A live 1090 MHz antenna rod, 4 mm thick, turns in this bracket on a satellite's earthed top wall and must stop at 47° above the wall, leaning left. Take as datum the point on the wall below the pivot, in the rod's mid-plane: the pivot runs front to rear 6 mm up, in a pin of 2.92 mm at the front and 1.92 mm at the rear; the rod's holder fills 3 mm to either side, with a 4.2 mm spring bush behind it, and its heel sweeps to 5.9 mm below the pivot and 6.8 mm to the right. The spring's foot presses down with 2 N at 4.4 mm right, 7 mm behind and 3 mm up, its leg lies beside the open rod 3.3 mm behind the mid-plane, and the rod arrives with 13 mJ. M2 threads wait 10.5 mm right, at 2.5 mm in front and 5.5 mm behind; free room ends 7.5 mm left, 13.9 mm right, 5.9 mm in front, 11.5 mm behind and 13 mm up. Yearly need: 12.

The rod is live and the wall is earthed, so the bearing itself has to insulate. Acetal does that and runs dry on a steel pin; milling suits 12 a year.

Two cheeks, 2.5 and 2.3 mm thick, stand 10.4 mm apart. That takes the 6 mm holder and the 4.2 mm bush with 0.2 mm to spare. The holes are reamed in line, 3 mm in front and 2 mm behind, so the stepped pin goes in from the front.

A 2.1 mm wall joins the cheeks on the left and is the stop. Its inner top edge is bevelled nearly parallel to the open rod, and a 2 mm notch lets the spring's leg pass. The 13 mJ blow on this wall still needs a test.

The floor is 3 mm thick and carries the spring's foot. A slot through it clears the holder's heel. Both M2 heads sit in counterbores on a 1.5 mm seat.

CAD program (build123d, mm):

```python
"""Hinge bracket. Stands on the frame's top wall at z = 0; x (to the right) and y (to the rear) are the satellite's, and the brief's datum is at x = -34, y = 2. PIVOT_Z counts from the satellite's centre, 50 below the wall. The stop and both cheeks are one wall."""

import math
from build123d import *

UP = (Align.CENTER, Align.CENTER, Align.MIN)
BOARD_T = 1.6
M2_CLEAR = 2.2
M2_BORE = 4.4
SECTION = 100
RAIL = 8.5
HALF = SECTION / 2
CLEAR_OF_RAIL = HALF - RAIL - 0.2
FACE_Y = 10  # the top wall ends here, front and rear; a panel of BOARD_T lies against each end
PANEL_Y = FACE_Y + BOARD_T
PIVOT_X, ROD_Y, PIVOT_Z, ROD_ANGLE = -34, 2, 56, 47
ROD_D = 4
HUB_W = 6
PIVOT_BORE = 2
JOURNAL_BORE = 3
BUSH_L = 4.2
BRACKET_X = (-CLEAR_OF_RAIL, -20.5)
BRACKET_FRONT, BRACKET_FLOOR, BRACKET_H = -3.6, 3, 9.3
CHEEK_W, CHEEK_IN = 5.6, (ROD_Y - HUB_W / 2 - 0.1, ROD_Y + HUB_W / 2 + BUSH_L + 0.1)
STOP_X, STOP_RELIEF, STOP_DEEP, STOP_V = -39.2, 1.1, 1, 82
STOP_APEX = PIVOT_X - ((HALF + BRACKET_H - PIVOT_Z) * math.cos(math.radians(ROD_ANGLE)) + ROD_D / 2) / math.sin(math.radians(ROD_ANGLE)) + STOP_DEEP * math.tan(math.radians(STOP_V / 2))
LEG_NOTCH_Y, LEG_NOTCH_W, LEG_NOTCH_FLOOR = 5.4, 2, 7.5  # for the spring's leg
HEEL_SLOT_X = (-38.7, -26.6)
BRACKET_SCREWS, BRACKET_SEAT = [(-23.5, -0.5), (-23.5, 7.5)], 1.5  # x, y


def rectangle(x0, x1, y0, y1):
    """Corner points of a rectangle, for Polygon."""
    return [(x0, y0), (x1, y0), (x1, y1), (x0, y1)]


def rounded(corners, outer, inner):
    """A sketch through corner points (anticlockwise), with its outside and inside corners rounded."""
    count = len(corners)
    with BuildLine() as line:
        ends = []
        for k, corner in enumerate(corners):
            here = Vector(corner)
            come, go = (here - Vector(corners[k - 1])).normalized(), (Vector(corners[(k + 1) % count]) - here).normalized()
            reach = (outer if come.cross(go).Z > 0 else inner) * math.tan(math.radians(come.get_angle(go)) / 2)
            ends.append((here - come * reach, here + go * reach))
            if reach:
                TangentArc(*ends[-1], tangent=come)
        for k in range(count):
            Line(ends[k - 1][1], ends[k][0])
    return Face(Wire(line.edges()))


def across(y):
    """The sketch plane at y on which X is x and Y is z; its normal points to the front."""
    return Plane.XZ.offset(-y)


(left, right), (front, back), pivot = BRACKET_X, CHEEK_IN, (PIVOT_X, PIVOT_Z - HALF)
cheek, end, vee = PIVOT_X - CHEEK_W / 2, PIVOT_X + CHEEK_W / 2, STOP_DEEP * math.tan(math.radians(STOP_V / 2))
wall = [(left, BRACKET_FRONT), (end, BRACKET_FRONT), (end, front), (cheek, front), (cheek, front - STOP_RELIEF), (STOP_X, front - STOP_RELIEF), (STOP_X, back), (end, back), (end, PANEL_Y), (left, PANEL_Y)]
with BuildPart() as bracket:
    with BuildSketch():
        Polygon(*rectangle(left, right, BRACKET_FRONT, PANEL_Y), align=None)
        add(rounded(rectangle(*HEEL_SLOT_X, front, ROD_Y + HUB_W / 2 + 0.1), 1.1, 0), mode=Mode.SUBTRACT)
    extrude(amount=BRACKET_FLOOR)
    with BuildSketch():
        add(rounded(wall, 0, 1.05))
    extrude(amount=BRACKET_H)
    with Locations((STOP_X, LEG_NOTCH_Y, LEG_NOTCH_FLOOR)):
        Box(CHEEK_W, LEG_NOTCH_W, BRACKET_H, align=UP, mode=Mode.SUBTRACT)
    with BuildSketch(across(LEG_NOTCH_Y)):
        Polygon((STOP_APEX, BRACKET_H - STOP_DEEP), (STOP_APEX + vee, BRACKET_H), (STOP_APEX - vee, BRACKET_H), align=None)
    extrude(amount=LEG_NOTCH_Y - BRACKET_FRONT, mode=Mode.SUBTRACT)
    with Locations(across(BRACKET_FRONT)), Locations(pivot):
        CounterSinkHole(JOURNAL_BORE / 2, JOURNAL_BORE / 2 + 0.3, front - BRACKET_FRONT, 90)
        Hole(PIVOT_BORE / 2)
    with Locations(*[(x, y, BRACKET_FLOOR) for x, y in BRACKET_SCREWS]):
        CounterBoreHole(M2_CLEAR / 2, M2_BORE / 2, BRACKET_FLOOR - BRACKET_SEAT)

result = bracket.part
```
